- A stack of 24 of these sheets makes the 12 mm long core of a ten-pole servo rotor.
- From the shaft axis outward:
  - shaft of 14.05 mm, to which the core is bonded
  - key 3 mm wide, with its top 8.2 mm from the axis
  - ten magnets, equally spaced, each 6.8 mm wide with a flat inner face 11.8 mm from the axis and a crown at 14.4 mm
- The core must place the magnets sideways while they are glued, and stay inside their crowns.
- Peak torque 0.95 N m, top speed 5,000 rpm.
- 480,000 sheets a year.

At 480,000 a year the sheet is stamped, from 0.5 mm M400-50A. Bore, keyway and outline are cut in one compound die, so the magnet seats stay concentric with the shaft.

Ten flats lie 11.8 mm from the axis. Between them the 25.8 mm outline leaves small ribs, about 0.7 mm wide at the root and 1.1 mm at the tip. They stand 0.6 mm above the corners of the seats, enough to place a magnet, and end 1.5 mm inside its crown. Each seat is 6.9 mm wide, which leaves 0.1 mm for the magnet.

The 14.1 mm bore leaves 0.05 mm on the shaft for the bond. The keyway is 3.05 mm wide and reaches 8.4 mm from the axis, 0.2 mm above the key. It points at the middle of a magnet seat and leaves 3.4 mm of steel under it.

The part in CadQuery (millimetres):

```python
"""Rotor lamination."""

import cadquery as cq

SHEET_T = 0.5
POLES = 10
MAGNET_W, MAGNET_X, MAGNET_PLAY, CORE_D = 6.8, 11.8, 0.1, 25.8
CORE_BORE = 14.1
KEY_W = 3
KEY_RISE = 1.4
RING_BORE = 14

magnets = (
    cq.Workplane("XY")
    .polarArray(MAGNET_X + 2, 0, 360, POLES)
    .rect(4, MAGNET_W + MAGNET_PLAY)
    .extrude(SHEET_T)
)
key = cq.Workplane("XY").box(
    RING_BORE / 2 + KEY_RISE, KEY_W + 0.05, SHEET_T, centered=(False, True, False)
)

sheet = (
    cq.Workplane("XY")
    .circle(CORE_D / 2)
    .circle(CORE_BORE / 2)
    .extrude(SHEET_T)
    .cut(magnets)
    .cut(key)
)

result = sheet
```
